Crank wheel and large bevel gear of a hand drill. Datum: where its axis (z, up) crosses the spindle axis.

- **Axle:** fixed, 9.96 mm, between a 16 mm collar at z = 9 and a 13 mm washer at z = 36.2; 0.2 mm of end play.
- **Pinion:** 15 straight bevel teeth, module 1.75, 20°, 8 mm face, cone distance 42.3 mm, flanks as 7.5 mm arcs. The bit must turn about three times per crank turn.
- **Crank arm:** 3.42 mm strip lying flat at z = 19, with a sharp-edged fork of 9.5 mm radius round the axis. A 4 mm rivet holds it at radius 28; the rivet's round head, 7 mm across, is underneath.
- **Frame below:** its boss reaches z = 7.5.
- **Loads:** 8.5 N·m from the crank; 280 N from the fork; 233 N at the teeth.
- Oiled from a can, dusty air; 400 a year.

A ratio near three with a 15-tooth pinion of this cone distance means 46 teeth and a wheel 81 mm across. Grey iron, sand cast, suits a solid disc that runs on oiled steel. The teeth are form-cut, with gaps of even depth.

Tooth force tries to tip the wheel, so the hub uses the axle's whole length: 27 mm. With 0.04 mm of clearance the rim tips only 0.06 mm.

The hub is 19 mm across and parallel for about 10 mm above the face, as a seat for the fork and a grip for the collet. A small undercut at its foot lets the arm lie flat. Above that it narrows to 16.5 mm.

The underside is recessed to leave a 5 mm web, with a shallow spot face for the rivet's head. A 2.5 mm oil hole enters the hub 7 mm above the face, clear of the arm.

The part in FreeCAD (millimetres):

```python
"""Wheel."""

from math import acos, cos, hypot, pi, radians, sin, sqrt, tan
import FreeCAD as App
import Part
from FreeCAD import Vector

HUB_FOOT = 9
WEB = 14
WHEEL_FACE, HUB_TOP = 19, 36
EDGE = 0.5  # rounding of turned edges, and chamfer of the bores that meet a shoulder
MODULE, WHEEL_TEETH, PINION_TEETH, PRESSURE_ANGLE = 1.75, 46, 15, 20
ADDENDUM, BACKLASH, FACE_WIDTH = 0.85 * MODULE, 0.4, 8
FLANK_RADIUS = 7.5
WHEEL_ROOT = (2.75, 0.3)
CONE_DISTANCE = MODULE / 2 * hypot(WHEEL_TEETH, PINION_TEETH)
TOE = 1 - FACE_WIDTH / CONE_DISTANCE
OIL_D = 2.5
RIM_D, HUB_D, HUB_TOP_D = 78.5, 19, 16.5
HUB_SEAT = 11  # the hub is parallel so far up, for the fork and for a collet
UNDERCUT = [(HUB_D / 2 - 0.45, WHEEL_FACE), (HUB_D / 2 - 0.45, WHEEL_FACE + 0.6), (HUB_D / 2, WHEEL_FACE + 1.1)]  # lets the arm lie flat against the hub
HUB_OIL_AT = WHEEL_FACE + 7
STUD_D = 10
RECESS = [(9, HUB_FOOT), (10, WEB, 2), (32.3, WEB, 1)]  # cast into the underside
RIVET_AT = 28
RIVET_D = 4.1
RIVET_SEAT_D = 7.9
RIVET_SEAT = WEB + 0.5
AXIS = Vector(0, 0, 1)


def outline(corners):
    """A closed outline through corners (u, v) or (u, v, rounding)."""
    points = [Vector(c[0], 0, c[1]) for c in corners]
    bends = []
    for i, corner in enumerate(corners):
        point = points[i]
        if len(corner) == 3:
            rounding = corner[2]
            back = (points[i - 1] - point).normalize()
            ahead = (points[(i + 1) % len(points)] - point).normalize()
            half = back.getAngle(ahead) / 2
            reach = rounding / tan(half)
            middle = point + (back + ahead).normalize() * (rounding / sin(half) - rounding)
            bends.append((point + back * reach, middle, point + ahead * reach))
        else:
            bends.append((point,))
    edges = []
    for last, bend in zip(bends[-1:] + bends[:-1], bends):
        edges.append(Part.LineSegment(last[-1], bend[0]).toShape())
        if len(bend) == 3:
            edges.append(Part.Arc(*bend).toShape())
    return Part.Wire(edges)


def heel(teeth, height):
    """(radius, 0, z) on a gear's back cone, so high above the pitch line; the apex is the origin."""
    cone = acos((WHEEL_TEETH + PINION_TEETH - teeth) * MODULE / 2 / CONE_DISTANCE)
    return Vector(CONE_DISTANCE * sin(cone) + height * cos(cone), 0, CONE_DISTANCE * cos(cone) - height * sin(cone))


def tooth_gap(teeth, dedendum, rounding):
    """One gap, narrowing toward the apex and running out at both ends; the form cutter keeps its depth and its flanks' radius."""
    ray = heel(teeth, 0)
    outward = Vector(ray.z, 0, -ray.x).normalize()
    sections = []
    for share in (TOE - 0.06, 1.03):
        radius = share * CONE_DISTANCE * ray.x / ray.z
        half = (pi * MODULE * share + BACKLASH) / 4 / radius
        lean = radians(PRESSURE_ANGLE) + half
        across = radius * sin(half) + FLANK_RADIUS * cos(lean)
        up = radius * (cos(half) - 1) - FLANK_RADIUS * sin(lean)
        bottom, top = -dedendum, 1.15 * share * ADDENDUM
        (x1, y1), (x2, y2) = [
            (across - sqrt(FLANK_RADIUS**2 - (y - up) ** 2), y) for y in ((bottom + top) / 2, top)
        ]
        # the root rounding touches the bottom and the flank
        y0 = bottom + rounding
        x0 = across - sqrt((FLANK_RADIUS + rounding) ** 2 - (y0 - up) ** 2)
        center = Vector(x0, y0, 0)
        to_flank = (Vector(across, up, 0) - center).normalize()
        middle = center + (to_flank + Vector(0, -1, 0)).normalize() * rounding
        end = center + to_flank * rounding
        side = [(x0, bottom), (middle.x, middle.y), (end.x, end.y), (x1, y1), (x2, y2)]
        right = [ray * share + outward * y + Vector(0, -x, 0) for x, y in side]
        left = [ray * share + outward * y + Vector(0, x, 0) for x, y in side]
        curves = [
            Part.LineSegment(left[0], right[0]),
            Part.Arc(right[0], right[1], right[2]),
            Part.Arc(right[2], right[3], right[4]),
            Part.LineSegment(right[4], left[4]),
            Part.Arc(left[4], left[3], left[2]),
            Part.Arc(left[2], left[1], left[0]),
        ]
        sections.append(Part.Wire([curve.toShape() for curve in curves]))
    return Part.makeLoft(sections, True)


def wheel_blank():
    tip, root = heel(WHEEL_TEETH, ADDENDUM), heel(WHEEL_TEETH, -3)
    toe, rim, bore = tip * TOE, RIM_D / 2, STUD_D / 2
    profile = outline([(bore, HUB_FOOT + EDGE), (bore + EDGE, HUB_FOOT), *RECESS, (toe.x, toe.z),
                       (tip.x, tip.z), (rim, root.z), (rim, WHEEL_FACE, EDGE), *UNDERCUT, (HUB_D / 2, WHEEL_FACE + HUB_SEAT, 10),
                       (HUB_TOP_D / 2, HUB_TOP, EDGE), (bore, HUB_TOP)])
    return Part.Face(profile).revolve(Vector(0, 0, 0), AXIS, 360)


gap = tooth_gap(WHEEL_TEETH, *WHEEL_ROOT)
gaps = [gap.rotated(Vector(0, 0, 0), AXIS, 360 / WHEEL_TEETH * i) for i in range(WHEEL_TEETH)]
rivet_hole = Part.makeCylinder(RIVET_D / 2, HUB_TOP, Vector(RIVET_AT, 0, 0))
rivet_seat = Part.makeCylinder(RIVET_SEAT_D / 2, RIVET_SEAT, Vector(RIVET_AT, 0, 0))
oil_hole = Part.makeCylinder(OIL_D / 2, HUB_D, Vector(0, 0, HUB_OIL_AT), Vector(0, 1, 0))

result = wheel_blank().cut(gaps).cut(rivet_hole).cut(rivet_seat).cut(oil_hole).removeSplitter()
Part.show(result)
```
